- A folding propeller blade swings about this part by hand, through some 220°.
- Datum: the hub's top face, on the pivot's axis.
- Hub below, aluminium: a 14.9 mm bore, 3 mm deep.
- Blade root with its bronze bushes: 15 mm thick in all, 15 mm bore.
- Clamp bar above, aluminium: a 15 mm bore, 3 mm deep, whose first 1.2 mm are lost to a wider recess.
- An M8 screw runs through all of them and pulls the bar toward the hub. However tight it is, the blade must stay free to turn; a separate spring supplies friction.
- Load: 5.9 kN sideways from the blade at full speed.
- Dust, sun, no lubrication in the field.
- 960 a year.

If the screw clamped the blade, it could not fold, so a hard spacer has to take the screw's force. The seats and the root add up to 3 + 15 + 3 = 21 mm; the sleeve is 21.1 mm long, which leaves the blade 0.1 mm of play.

Outside it measures 14.94 mm. That is a press fit in the hub's 14.9 mm bore, so the sleeve stays put when a blade is changed, and a running fit in the bushes and the bar. The 8.4 mm bore passes the screw.

Held at both ends, it shares the 5.9 kN between two sections of 120 mm², or 25 MPa in shear. The hub's seat bears over 2.6 mm, past the sleeve's lower chamfer, and sees 2,950 / (15 × 2.6) = 76 MPa. The bar's bears over only 1.4 mm, past its recess and the sleeve's chamfer, and sees 140 MPa.

Both ends have a 0.4 mm chamfer. A sharp lower end, with 0.04 mm of interference, would shave the hub's bore and stand on the chips. As the ends are alike, either can go down.

It is turned from tempered 42CrMo4, drilled and parted off. Length decides the play, but so do the depths of the two seats and the thickness of the root: at ±0.05 mm each they can take up 0.15 mm, more than the play, and the screw would clamp the blade. So the parted end is faced afterwards, before its chamfer is cut, to finished lengths from 20.95 to 21.25 mm in steps of 0.05 mm, and each sleeve is picked to be 0.1 mm longer than its own seats and root, as measured. Nickel protects it from rust.

The model, in build123d:

```python
"""Blade sleeve. z = 0 is its lower end, on the floor of the hub's seat, 3 mm below the hub's top face."""

from math import acos, hypot, sin, tan
from build123d import *

blade_root_t = 12
washer_t = 1.5
sleeve_d = 15
bar_gap = 0.1


def outline(corners, plane=Plane.XY):
    """A polygon of corners (x, y) or (x, y, radius)."""
    if sum(a[0] * b[1] - a[1] * b[0] for a, b in zip(corners, [*corners[1:], corners[0]])) < 0:
        corners = corners[::-1]
    points, arcs = [Vector(c[0], c[1]) for c in corners], []
    for k, (p, corner) in enumerate(zip(points, corners)):
        back, on = (points[k - 1] - p).normalized(), (points[(k + 1) % len(points)] - p).normalized()
        if len(corner) == 2:
            arcs.append([p])
        else:
            half, r = acos(back.dot(on)) / 2, corner[2]
            arcs.append([p + back * r / tan(half), p + (back + on).normalized() * (r / sin(half) - r), p + on * r / tan(half)])
            if k and corner[2:] == corners[k - 1][2:] and (arcs[-1][0] - arcs[-2][-1]).length < 1e-6:
                arcs[-2:] = [[arcs[-2][0], arcs[-1][0], arcs[-1][-1]]]
    edges = []
    for arc, after in zip(arcs, arcs[1:] + arcs[:1]):
        if len(arc) == 3:
            edges.append(Edge.make_three_point_arc(*arc))
        if (after[0] - arc[-1]).length > 1e-6:
            edges.append(Edge.make_line(arc[-1], after[0]))
    with BuildSketch(plane) as sketch:
        add(Face(Wire(edges)))
    return sketch.sketch


def chamfered(profile):
    """A turned profile of corners (r, z) or (r, z, chamfer), as plain points."""
    points = []
    for k, (r, z, *size) in enumerate(profile):
        for other in (profile[k - 1], profile[(k + 1) % len(profile)]) if size else ():
            share = size[0] / hypot(other[0] - r, other[1] - z)
            points.append((r + (other[0] - r) * share, z + (other[1] - z) * share))
        if not size:
            points.append((r, z))
    return points


sleeve_seat = 3
sleeve_h = 2 * sleeve_seat + blade_root_t + 2 * washer_t + bar_gap
sleeve_profile = [(4.2, 0), (sleeve_d / 2 - 0.03, 0, 0.4), (sleeve_d / 2 - 0.03, sleeve_h, 0.4), (4.2, sleeve_h)]  # the lower chamfer leads it into the hub's bore
profile = sleeve_profile

with BuildPart() as part:
    revolve(outline(chamfered(profile), Plane.XZ), Axis.Z)

result = part.part
```
